In each of a toy quadcopter's four rotor drives a wheel takes the motor's speed down 6 to 1, from 42,000 to 7,000 rpm; 400,000 wheels a year. Its pinion has 11 teeth of module 0.3 with a profile shift of +0.3 and lies 11.55 mm from the wheel's axis. Heights are from the 3.2 mm shaft head on which the wheel sits: the pinion's teeth run from -0.3 to 2.8 mm, the shaft is knurled at 2.05 mm diameter up to 5.4 mm, and the face of a bronze bush is at 6.15 mm. The wheel passes on 4.6 mN m, carries the rotor's lift of 0.365 N into that bush, and should leave the shaft 0.3 to 0.6 mm of end play. It must be light and quiet.

Six to one on 11 teeth means 66, and a shift of -0.3 balances the pinion's, so the centres stay at 11.55 mm. The tooth force is small, 4.6 mN m / 9.9 mm = 0.46 N. Moulded nylon carries it on a 2 mm face, runs quietly on an acetal or metal pinion, and the pinion's teeth overlap it at both sides.

To save mass, the web is 0.85 mm thick with six holes of 4.3 mm, inside a rim that is left at full width. The hub does two jobs. Its 5.7 mm length gives the 2.01 mm bore a long grip on the knurl, and its end is the thrust face, 0.45 mm short of the bush. A fillet of 0.3 mm joins it to the web.

The model, in CadQuery:

```python
"""Main gear."""

import math
import cadquery as cq

WALL = 0.9
BOSS_BOTTOM = 28.2
TOWER_TOP = 49
DISH_DEPTH = 0.2
LEAD_ROOM = 2.5
MODULE = 0.3
GEAR_TEETH = 66
SHIFT = 0.3
BACKLASH = 0.1
DEDENDUM = 1.4
MOTOR_LENGTH = 20
TOWER_ROOF_Z = TOWER_TOP - DISH_DEPTH - WALL
MOTOR_TOP = TOWER_ROOF_Z - LEAD_ROOM
MOTOR_Z = MOTOR_TOP - MOTOR_LENGTH
PINION_Z = MOTOR_Z - 3.8
END_PLAY = 0.45
BUSH_Z = BOSS_BOTTOM - 0.15
GEAR_Z, GEAR_WIDTH, GEAR_WEB, GEAR_HUB_D = PINION_Z + 0.3, 2, 0.85, 4
GEAR_HUB_LENGTH = BUSH_Z - END_PLAY - GEAR_Z
SHAFT_SEAT_D = 2.05
PRESS = 0.04


def lean(height, angle):
    return height * math.tan(math.radians(angle))


def polar(r, angle):
    return r * math.cos(math.radians(angle)), r * math.sin(math.radians(angle))


def turned(*profile):
    """A solid of revolution about z, from (r, z) corners."""
    return cq.Workplane("XZ").polyline(profile).close().revolve(360, (0, 0), (0, 1))


def toothed(teeth, shift, thinning):
    """An involute wheel's outline, 20 degrees, with a tooth on +x."""
    pitch = MODULE * teeth / 2
    base, tip, root = pitch * math.cos(math.radians(20)), pitch + MODULE * (1 + shift), pitch - MODULE * (DEDENDUM - shift)
    thickness = MODULE * (math.pi / 2 + 2 * lean(shift, 20)) - thinning
    step = 360 / teeth
    middle = (2 * root + tip) / 3

    def involute(r):
        a = math.acos(base / r)
        return math.tan(a) - a

    def half(r):
        return math.degrees(thickness / (2 * pitch) + involute(pitch) - involute(r))

    wheel = cq.Workplane("XY").moveTo(*polar(root, -half(root)))
    for k in range(teeth):
        if k:
            wheel = wheel.lineTo(*polar(root, k * step - half(root)))
        wheel = (
            wheel.threePointArc(polar(middle, k * step - half(middle)), polar(tip, k * step - half(tip)))
            .lineTo(*polar(tip, k * step + half(tip)))
            .threePointArc(polar(middle, k * step + half(middle)), polar(root, k * step + half(root)))
        )
    return wheel.close()


def led_in_bore(d, length):
    """A straight bore with a lead-in at each end."""
    r = d / 2
    return turned((0, 0), (r + 0.15, 0), (r, 0.3), (r, length - 0.3), (r + 0.15, length), (0, length))


def make_main_gear():
    rim = MODULE * GEAR_TEETH / 2 - 1.3
    hub = GEAR_HUB_D / 2
    dish = turned(
        (0, GEAR_WEB),
        (rim - lean(GEAR_WIDTH - GEAR_WEB, 3), GEAR_WEB),
        (rim, GEAR_WIDTH),
        (0, GEAR_WIDTH),
    )
    boss = turned(
        (0, GEAR_WEB),
        (hub, GEAR_WEB),
        (hub - lean(GEAR_HUB_LENGTH - GEAR_WEB, 1), GEAR_HUB_LENGTH),
        (0, GEAR_HUB_LENGTH),
    )
    holes = cq.Workplane("XY").polarArray(5.4, 0, 360, 6).circle(2.15).extrude(GEAR_WIDTH)
    return (
        toothed(GEAR_TEETH, -SHIFT, 0.75 * BACKLASH)
        .extrude(GEAR_WIDTH)
        .cut(dish)
        .union(boss)
        .edges()
        .filter(lambda e: abs(e.Center().z - GEAR_WEB) < 0.01)
        .fillet(0.3)
        .cut(holes)
        .cut(led_in_bore(SHAFT_SEAT_D - PRESS, GEAR_HUB_LENGTH))
    )


result = make_main_gear()
```
